A motor's holding brake stops a friction disc, and this hub carries the torque, up to 5.1 Nm, from disc to shaft. The hub stands against a shaft shoulder, our datum, on an 18 mm seat with a 4 x 4 x 8 key that rises to 10.5 mm from the axis. A retaining ring locks it 9 mm behind the shoulder. The phenolic disc lies from 4.5 to 8.5 mm; its web is dished on both sides, which leaves about 2.9 mm of thickness at the middle of the teeth. It must slide freely along the hub as the brake opens and wears, and its opening will be cut to suit. In assembly the hub is pushed blind, rear end first, through a fixed plate with a 32 mm bore and into the loose disc, which it has to centre. Slack in turning should stay under half a degree. The yearly need is 20,000.

Teeth, bore and keyway all run straight through, which is just what a powder press makes. Sintered steel at 20,000 a year saves cutting the teeth one by one; only the bore is reamed.

Eighteen teeth, 25 mm at the root and 28 mm at the tip, pass the 32 mm plate with 2 mm all round. The 5.1 Nm makes 385 N at their mean radius. Shared over all the flanks, that is about 5 N/mm², mild enough for phenolic to slide on. With 0.09 mm of play in the disc's opening, the slack is 23 arc minutes.

The teeth are bevelled over the last 0.8 mm at the rear, so the hub finds the loose disc and centres it.

One tooth stands over the keyway, where the wall is thinnest, and 1.7 mm remains at the keyway's corners. A press fit could crack that, so the hub slides on and is bonded with retaining compound, which also takes up the key's play.

The part in CadQuery (millimetres):

```python
"""Brake hub."""

import math
import cadquery as cq

HUB_L, HUB_BORE = 9, 18
HUB_TEETH = 18
HUB_ROOT = 25
HUB_TIP = 28
TOOTH_LEAD = 0.8
HUB_KEY_W, HUB_KEYWAY_DEPTH = 4, 2.5


def polar(r, angle):
    return r * math.cos(math.radians(angle)), r * math.sin(math.radians(angle))


def turned(point, angle):
    c, s = polar(1, angle)
    return point[0] * c - point[1] * s, point[0] * s + point[1] * c


def spline_outline():
    """Straight-flanked teeth; the first lies on +x, over the key."""
    root, tip = HUB_ROOT / 2, HUB_TIP / 2
    tooth = [(root, -1.45), (tip, -0.85), (tip, 0.85), (root, 1.45)]
    return [turned(p, 360 / HUB_TEETH * k) for k in range(HUB_TEETH) for p in tooth]


def hub_bore():
    keyway_x = HUB_BORE / 2 - HUB_KEYWAY_DEPTH + HUB_KEY_W + 0.2
    keyway = cq.Workplane("XY").center(keyway_x / 2, 0).rect(keyway_x, HUB_KEY_W).extrude(HUB_L)
    return cq.Workplane("XY").circle(HUB_BORE / 2).extrude(HUB_L).union(keyway)


def tooth_lead_in():
    """What the punch leaves off the teeth at the end that enters the disc."""
    root, tip = HUB_ROOT / 2 + 0.2, HUB_TIP / 2
    return (
        cq.Workplane("XZ")
        .polyline([(root, HUB_L), (tip + 1, HUB_L), (tip + 1, HUB_L - TOOTH_LEAD), (tip - 0.2, HUB_L - TOOTH_LEAD)])
        .close()
        .revolve(360, (0, 0, 0), (0, 1, 0))
    )


result = (
    cq.Workplane("XY")
    .polyline(spline_outline())
    .close()
    .extrude(HUB_L)
    .cut(hub_bore())
    .cut(tooth_lead_in())
)
```
